- Job: a dark, translucent panel that fills the V-shaped window across the nose of a small camera quadcopter, flush with the skin.
- Datum: x right, y toward the nose, z up from the floor.
- Window, right half seen from above. Front edge: (0, 53), (4, 52.1), (8, 50.7), (12, 48.6), (16.6, 44.9), (19.4, 39.3), (21, 31.3). Rear edge, at z 34: (18.6, 31.2), (17, 37.4), (15, 40.3), (12, 42.5), (8, 44.4), (4, 45.5), (0, 46.2). The rear edge leans 3.5° and opens upward.
- Skin on the centre line: z 28.5 at y 52.8, 34.5 at y 46, 38.7 at y 30. The roof falls 1.4 to 1.8 mm at 16 mm to the side; its shoulders have a 2 mm radius. At y 35 the flanks stand at about x ±22 at z 28.5 and ±18 at z 34.5.
- The surrounding shell is ABS, 1.1 mm thick. Camera parts below reach z 23. The panel goes in from below, past two ribs of the shell, 0.95 mm wide, at x ±13.5 and y 49.9 to 51.4, which hang from the nose wall down to z 21.9.
- Load: knocks on the nose, including a 1 m fall of the 155 g aircraft. It must not push out or in.
- Outdoors, 0 to 40 °C. 100,000 a year.

The panel has to stand knocks, so I mould it in smoked polycarbonate, which is tough and gives the dark, translucent look without paint.

Its outer face continues the shell's skin, with about 0.2 mm of play to the window's edge and up to 0.4 mm at the leaning rear one. Behind the face runs a flange that reaches about 1 mm under the rear edge and continues down inside the nose and flanks to z 25. It lies 0.08 mm below the shell's inner face, which leaves room for cement. A push from outside lands on the cement, and a push from inside on the shell itself.

Where face and flange overlap, the panel is about 2.3 mm thick. Two slots divide the flange at the front, so that it passes the shell's two ribs on its way in. Panel and flange pull upward, with the parting line in the flange and the gate at its foot, so that no mark shows in the window.

CAD program (FreeCAD, mm):

```python
"""Visor."""

import math
import FreeCAD as App
import Part
from FreeCAD import Vector

SEAM = 18  # the shells meet in this plane
WALL = 1.1
DRAFT = 0.6  # degrees, on the panel's edge
HULL_PLAN = [(0, 57), (9, 55.4), (17.6, 51.2), (22.4, 45.4), (24.7, 37), (26, 25), (26.6, 10), (26.1, -5), (24.8, -20), (23, -32), (20.6, -41.5), (16.4, -49), (9, -53.7), (0, -55)]
HULL_LEVELS = [(SEAM, 57, -55, 26.6, 0), (23, 56.2, -54.5, 26.2, 0.02), (28.5, 52.8, -53.2, 25.2, 0.06), (34.5, 46.3, -50.8, 23.2, 0.11), (41, 37.5, -47, 19.9, 0.15), (48, 27, -41.5, 15.6, 0.18)]
CAMBER_AT = 16
ROOF_ROWS = [(60, 29.8, 0.6), (46, 34.5, 1.4), (30, 38.7, 1.8), (15, 41.7, 1.4), (0, 44.1, 0.7), (-15, 45.6, 0.3), (-30, 45.4, 0.4), (-44, 42, 1.2), (-58, 35, 2)]
SHOULDER_R = 2
VISOR_PLAN = [(0, 53), (4, 52.1), (8, 50.7), (12, 48.6), (16.6, 44.9), (19.4, 39.3), (21, 31.3), (18.6, 31.2), (17, 37.4), (15, 40.3), (12, 42.5), (8, 44.4), (4, 45.5), (0, 46.2)]
VISOR_FLANGE = [(0, 60), (12.2, 60), (12.4, 49.2), (14.6, 47.8), (16, 60), (28, 60), (28, 29.9), (17.6, 29.9), (15.9, 36.8), (14.2, 39.4), (11.4, 41.4), (7.5, 43.3), (3.7, 44.3), (0, 45)]
VISOR_FOOT = 25
FIT = 0.15  # between mouldings


def left_and_right(half):
    """A closed outline from its half at positive x."""
    return half + [(-x, y) for x, y in half[::-1] if x]


def inward_normals(corners):
    """The inward normal of each side of an anticlockwise outline."""
    return [Vector(0, 0, 1).cross(b - a).normalize() for a, b in zip(corners, corners[1:] + corners[:1])]


def drawn_in(outline, inset):
    """An anticlockwise outline with each side moved inward."""
    corners = [Vector(p[0], p[1], 0) for p in outline]
    inward = inward_normals(corners)
    return [p + (m + n) * (inset / (1 + m.dot(n))) for p, m, n in zip(corners, inward[-1:] + inward, inward)]


def prism(outline, z, depth, taper):
    """An anticlockwise outline raised from z, narrowing upward, with a cone at each re-entrant corner."""
    corners = [Vector(p[0], p[1], z) for p in outline]
    inward = inward_normals(corners)
    inset = depth * math.tan(math.radians(taper))
    faces = [Part.Face(Part.makePolygon(corners + corners[:1]))]
    tops = []  # where the side before and the side after each corner end
    arcs = []
    for p, m, n in zip(corners, inward[-1:] + inward, inward):
        above = p + Vector(0, 0, depth)
        turn = math.degrees(math.atan2(m.cross(n).z, m.dot(n)))
        if turn >= 0:
            top = above + (m + n) * (inset / (1 + m.dot(n)))
            tops.append((top, top))
            arcs.append([])
        else:
            before, after = above + m * inset, above + n * inset
            middle = above + (m + n).normalize() * inset
            tops.append((before, after))
            arcs.append([Part.Arc(before, middle, after).toShape()])
            faces.append(Part.makeLine(p, before).revolve(p, Vector(0, 0, -1), -turn))
    rim = []
    for i, p in enumerate(corners):
        j = (i + 1) % len(corners)
        start, end = tops[i][1], tops[j][0]
        faces.append(Part.Face(Part.makePolygon([p, corners[j], end, start, p])))
        rim += arcs[i] + [Part.makeLine(start, end)]
    faces.append(Part.Face(Part.Wire(rim)))
    return Part.Solid(Part.Shell(faces))


def swell(plan, levels, wall=0.0):
    """A smooth body through one outline at several heights. With a wall, the room inside; its last level is then a floor."""
    start = len(plan) // 2
    outline = plan[start::-1] + [(-x, y) for x, y in plan[1:-1]] + plan[:start:-1]
    front, back, widest = plan[0][1], plan[-1][1], max(x for x, _ in plan)
    rings = [[Vector(x * half / widest * (1 - taper * max(y, 0) / front), tail + (y - back) * (nose - tail) / (front - back), z) for x, y in outline] for z, nose, tail, half, taper in levels]
    steps = [0.0]
    for a, b in zip(outline, outline[1:] + outline[:1]):
        steps.append(steps[-1] + math.dist(a, b))
    sections = []
    for k, ring in enumerate(rings):
        if wall:
            below, above = rings[max(k - 1, 0)], rings[min(k + 1, len(rings) - 1)]
            normals = [(ring[(i + 1) % len(ring)] - ring[i - 1]).cross(above[i] - below[i]).normalize() for i in range(len(ring))]
            if k == 0:
                normals = [Vector(n.x, n.y, 0).normalize() for n in normals]
            lift = 0 if k == 0 else -wall if k == len(rings) - 1 else -wall * sum(n.z for n in normals) / len(normals)
            ring = [p + Vector(0, 0, lift) - Vector(n.x, n.y, 0) * ((wall + lift * n.z) / (1 - n.z**2)) for p, n in zip(ring, normals)]
        curve = Part.BSplineCurve()
        curve.interpolate(Points=ring, PeriodicFlag=True, Parameters=steps)
        sections.append(Part.Wire([curve.toShape()]))
    return Part.makeLoft(sections, True, False, False, 8)


def vault(rows, half, wall=0.0):
    """All that lies under a cambered roof."""
    sections = []
    for y, top, fall in rows:
        left, middle, right = [Vector(x, y, top - 1.04 * wall - fall * (x / CAMBER_AT) ** 2) for x in (-half, 0, half)]
        roof = Part.Arc(left, middle, right).toShape()
        sides = Part.makePolygon([right, Vector(half, y, 0), Vector(-half, y, 0), left])
        sections.append(Part.Wire([roof] + sides.Edges))
    return Part.makeLoft(sections, True, False, False, 8)


def roofed_hull(wall=0.0):
    hull = swell(HULL_PLAN, HULL_LEVELS, wall).common(vault(ROOF_ROWS, 29, wall))
    if wall < SHOULDER_R:
        hull = hull.makeFillet(SHOULDER_R - wall, [e for e in hull.Edges if e.BoundBox.ZMin > SEAM + 5])
    return hull


flange = prism(left_and_right(VISOR_FLANGE)[::-1], VISOR_FOOT, 15, 1)
flange = flange.common(roofed_hull(WALL + 0.08)).cut(roofed_hull(2 * WALL + 0.1))

visor = prism(drawn_in(left_and_right(VISOR_PLAN)[::-1], FIT), VISOR_FOOT - 0.8, 15, DRAFT)
visor = visor.common(roofed_hull()).cut(roofed_hull(1.5 * WALL))
visor = visor.fuse(flange).removeSplitter()

result = visor
Part.show(result)
```
